The pin locks a drone's rear folding arm and is pressed down 4 mm by a thumb to free it. Heights are from midway between two 3 mm plates whose inner faces lie at ±15 mm; the pin slides in a 5 mm hole in each. The arm's hub is a disc of 15.7 mm radius between heights 10.9 and 13.9, centred 18.5 mm from the pin's axis, with tapered notches in its rim. A spring of 5.4 mm bore stands on the lower plate and pushes upward, ending at 9.9. A button sits on the pin's upper end, 5.5 mm above the top plate, held by an M3 screw. A 20 N sideways push on the arm, 166 mm out, must not open the lock or leave it rattling as it wears. Pin and spring must stay in the lower plate when the upper one is off. It works in rain; 10,000 a year.

A round part that slides and gets wet suggests turned stainless steel, and 303 cuts freely. The stem is 4.97 mm for the 5 mm holes and also guides the spring.

The lock is a collar 4 mm long, a cone of 8° a side, 9.4 mm at its small upper end. The spring wedges it into the notch, which takes up play. Pressed 4 mm, it lies 1 mm below the disc. At rest it stops 1.1 mm short of the upper plate, so there is travel left for wear.

The 20 N push becomes 20 x 166 / 14, about 240 N, where the notch's edge bears on the collar. The cone turns a part of that into a downward push; at 8° a friction coefficient of 0.14 holds it, which needs a test in the wet.

The top end is tapped M3, 5 mm deep. The lower end stands 3 mm out of its plate, with a groove for a 3.2 mm clip that keeps pin and spring in place.

The model, in FreeCAD:

```python
"""Lock pin. At the rear: a clip keeps it and its spring on the bottom plate while the deck is off."""

import math
import FreeCAD as App
import Part
from FreeCAD import Vector

FRONT = -1
REAR = 1
LEAD_IN = 0.4
PLATE, GAP = 3, 30
CHEEK_FACE = 13.9
LOCK_PROUD = 5.5
LOCK_D, LOCK_PLAY, LOCK_COLLAR, LOCK_LENGTH, LOCK_TAPER = 5, 0.03, 9.4, 4, 8  # the collar is a cone, given at its small end
LOCK_TAIL, CLIP_GAP, CLIP_GROOVE = {FRONT: 0.5, REAR: 3}, 1, (3.2, 0.65)  # beyond the far plate; DIN 6799 3.2 on the rear pins
LOCK_THREAD = 5
LOCK_DRILL = 6.5


def tan(angle):
    return math.tan(math.radians(angle))


def section(*points):
    """Half the section of a round piece about z, from points (radius, z)."""
    corners = [Vector(radius, 0, z) for radius, z in points]
    return Part.Face(Part.makePolygon(corners + corners[:1]))


def collar_radius(z):
    """The cone that the lock's collar and its notches share."""
    return LOCK_COLLAR / 2 + (CHEEK_FACE - z) * tan(LOCK_TAPER)


LOCK_TOP, CLIP_Z = GAP / 2 + PLATE + LOCK_PROUD, -GAP / 2 - PLATE - CLIP_GAP


def lock_profile(end):
    """From the button's end: neck, collar and the stem that guides the spring. The collar seats 1.1 short of the plate, so that the spring takes up play and wear."""
    stem, under, tip = (LOCK_D - LOCK_PLAY) / 2, CHEEK_FACE - LOCK_LENGTH, -GAP / 2 - PLATE - LOCK_TAIL[end]
    rim, lead = collar_radius(under + 0.5), 2 * LEAD_IN if end == FRONT else LEAD_IN
    return [(stem - LEAD_IN, LOCK_TOP), (stem, LOCK_TOP - LEAD_IN), (stem, CHEEK_FACE), (LOCK_COLLAR / 2, CHEEK_FACE), (rim, under + 0.5), (rim, under), (stem, under),
            (stem, tip + lead), (stem - lead, tip)]


def ring(bore, outside, length):
    return Part.makeCylinder(outside / 2, length).cut(Part.makeCylinder(bore / 2, length))


end = REAR

profile = lock_profile(end)
pin = section((0, LOCK_TOP), *profile, (0, profile[-1][1])).revolve(Vector(0, 0, 0), Vector(0, 0, 1), 360)
pin = pin.cut(Part.makeCylinder(3 / 2, LOCK_THREAD, Vector(0, 0, LOCK_TOP - LOCK_THREAD)))
pin = pin.cut(Part.makeCylinder(2.5 / 2, LOCK_DRILL, Vector(0, 0, LOCK_TOP - LOCK_DRILL)))
if end == REAR:
    pin = pin.cut(ring(CLIP_GROOVE[0], LOCK_COLLAR, CLIP_GROOVE[1]).translated(Vector(0, 0, CLIP_Z - CLIP_GROOVE[1])))

result = pin
Part.show(result)
```
